The last right-angle turn in a robot's hand, before the reducer that rolls the tool, needs its driven gear.

- Position everything from the crossing point of the two axes, along the driven axis.
- It meshes at 90° and equal speed with a gear of 20 straight teeth, module 2.5.
- It runs in one 35 × 62 × 9 mm ball bearing, from 31 to 40 mm; 0.5 mm of shims between them adjusts the mesh.
- At 43 mm it meets the shoulder of the reducer's input gear, whose 20 mm stub enters 22 mm deep with a 6 mm wide key. The far end of that input gear runs in a second ball bearing, from 68.8 mm, which keeps the two from tilting.
- The cast room round it is 57 mm across.
- It passes 30 N m at peak and turns at up to 1,870 rpm in grease.
- 1,000 a year.

Very little length is available: the bearing starts 31 mm from the crossing point and the reducer 12 mm later. So the gear has no neck. Its 45° cone, with 20 teeth, runs straight into a 39 mm shoulder that ends at 30.5 mm for the shims. A 35 mm journal follows, a light press fit in the bearing, and stops at 43 mm.

Over the tips it is 53.5 mm across, 1.7 mm clear of the cast wall all round. The teeth are 10 mm long. At peak they carry 30 / 0.0215 = 1,400 N, which bends the root with roughly 185 MPa and presses on the flanks with roughly 1,000 MPa. Tempered steel would bear the first; the second calls for case-hardened 16MnCr5.

At 4.9 m/s straight teeth will do, and they can be milled on a turned blank. The 20 mm bore with its keyway goes right through, and 4.4 mm of journal remains at the keyway's corners.

The part in CadQuery (millimetres):

```python
"""Short mitre gear."""

import math
import cadquery as cq


def sin(degrees):
    return math.sin(math.radians(degrees))


def cos(degrees):
    return math.cos(math.radians(degrees))


KEYS = {20: (6, 6, 3.5), 24: (8, 7, 4), 35: (10, 6, 3.5), 50: (14, 6, 3.5)}  # DIN 6885: width, height, depth in the shaft
TIGHT = 0.006
SHORT_MITRE_SEAT = 31
BEVEL_BACKLASH = 0.06
SHIM = 0.5

module, teeth, face = 2.5, 20, 10
pitch = module * teeth / 2
shoulder = 19.5
journal = 35 / 2 + TIGHT  # bearing 16007
seat = SHORT_MITRE_SEAT - SHIM
end = 43
bore = 10
key_bore = 20


def keyway_top(d):
    return d / 2 - KEYS[d][2] + KEYS[d][1] + 0.3


def flank(module, teeth, over, backlash):
    """An involute flank from root to tip: radius, and the angle from the tooth's middle in degrees."""
    pitch = module * teeth / 2
    base, root, tip = pitch * cos(20), pitch - 1.25 * module, pitch + module + over

    def involute(r):
        angle = math.acos(min(base / r, 1))
        return math.tan(angle) - angle

    half = (math.pi * module / 2 - backlash) / (2 * pitch) + involute(pitch)
    return [(r, math.degrees(half - involute(r))) for r in (root + (tip - root) * k / 4 for k in range(5))]


def mitre_point(height, share=1):
    """Radius and distance from the apex of a point that stands at this height over the pitch cone, at a share of the cone's length."""
    return share * (pitch + height * cos(45)), share * (pitch - height * sin(45))


def mitre_gap(share):
    """One flank of the tooth gap that lies toward +x, from root to past the tip."""
    virtual = teeth / cos(45)
    points = []
    for r, angle in flank(module, virtual, 0.6, BEVEL_BACKLASH)[::2]:
        radius, z = mitre_point(r - module * virtual / 2, share)
        turn = 180 / teeth - angle / cos(45)
        points.append(cq.Vector(radius * cos(turn), radius * sin(turn), z + radius * (1 - cos(turn))))
    return points


toe = 1 - face * cos(45) / pitch
back = -1.5 * module
front, heel = mitre_point(back, toe), mitre_point(back)
mitre_blank = [
    (bore, front[1]),
    front,
    mitre_point(module, toe),
    mitre_point(module),
    heel,
    (shoulder, heel[1]),
    (shoulder, seat),
    (journal, seat),
    (journal, end - 0.5),
    (journal - 0.5, end),
    (bore + 0.5, end),
    (bore, end - 0.5),
]

sections = []
for share in (toe - 0.04, 1.04):
    left = mitre_gap(share)
    right = [cq.Vector(p.x, -p.y, p.z) for p in left]
    sections.append(cq.Wire.assembleEdges([
        cq.Edge.makeThreePointArc(*left),
        cq.Edge.makeLine(left[2], right[2]),
        cq.Edge.makeThreePointArc(*right[::-1]),
        cq.Edge.makeLine(right[0], left[0]),
    ]))
gap = cq.Solid.makeLoft(sections, True)
gaps = (
    cq.Workplane("XY")
    .polarArray(0, 180 / teeth, 360, teeth)
    .eachpoint(lambda loc: gap.moved(loc))
)

# the hub's keyway, toward +x
keyway = cq.Workplane("XY").box(keyway_top(key_bore), KEYS[key_bore][0], end, centered=(False, True, False))

wheel = (
    cq.Workplane("XZ")
    .polyline(mitre_blank)
    .close()
    .revolve(360, (0, 0, 0), (0, 1, 0))
    .cut(gaps)
    .cut(keyway)
)

result = wheel
```
